After each cut, a steel wire 2 mm thick comes up covered in clay and has to be wiped along its length by this pad, which an air cylinder carries 600 mm at 1.2 m/s under a flat steel plate. Taking the plate's underside as zero height and the wire as zero across, the wire rises from below and stops with its centre at -22 mm; an oil cup opens through the plate at -52 mm across, and the plate reaches from -88 to 33 mm and is at least 32 mm wide along the wire. At the lowest setting the slab passes 102 mm below, and ten machines a year need one each, plus spares.

The pad must let the wire in by itself, grip it, and stay oily so that clay doesn't stick. Felt does all three. It is cut by laser from 20 mm sheet and glued under the plate, so a spare needs no tooling.

The slit is 0.4 mm wide for a 2 mm wire and squeezes it from both sides. A slit of 1.6 mm would touch only those sides, at most 41% of the way round (4 × arccos 0.8 = 147° of 360°), and the clay on the wire's top and bottom would stay on. At 0.4 mm the slit brings up to 87% of the wire's round into the felt (4 × arccos 0.2 = 314°). Below it a mouth, 12 mm wide and 7 mm deep, catches a wire that comes up a little off line. The slit ends 1 mm above the wire's resting place, so the wire doesn't press into the felt at its end. Coming up, the wire pushes the pad on to the plate; the glue has to hold against its drag on the way down.

The pad is 30 mm wide and 60 mm high, which leaves 14.8 mm of felt on each side of the slit to press back. A tongue 14 mm thick runs along the plate to the oil cup and wicks the oil across. It ends 15 mm beyond the cup.

CAD program (build123d, mm):

```python
"""Felt. x runs across from the wire, y up from the plate's underside, z along the wire. WIRE_Z and BARREL_Z are heights above the floor."""

from build123d import *

WIRE_Z = 1039
WIRE_D = 2
BARREL_Z = 1098
SLIDER_H = 22
WIPER_T = 15
OIL_CUP_X = -52
FELT_H = 60
FELT_W = 20


def outline(*corners):
    """A polygon; a third number rounds that corner."""
    with BuildSketch() as sketch:
        Polygon(*[c[:2] for c in corners], align=None)
        for corner in corners:
            if len(corner) > 2:
                fillet(sketch.vertices().sort_by_distance((*corner[:2], 0))[0], corner[2])
    return sketch.sketch


FELT_Z = BARREL_Z - SLIDER_H - WIPER_T

slit, root, half = WIRE_D / 2 - 0.8, WIRE_Z + WIRE_D - FELT_Z, 15
with BuildPart() as felt:
    extrude(outline((OIL_CUP_X - half, 0), (OIL_CUP_X - half, -14, 3), (-half, -14, 5), (-half, -FELT_H, 2), (-6, -FELT_H), (-slit, 7 - FELT_H), (-slit, root),
                    (slit, root), (slit, 7 - FELT_H), (6, -FELT_H), (half, -FELT_H, 2), (half, 0)), FELT_W)

result = felt.part
```
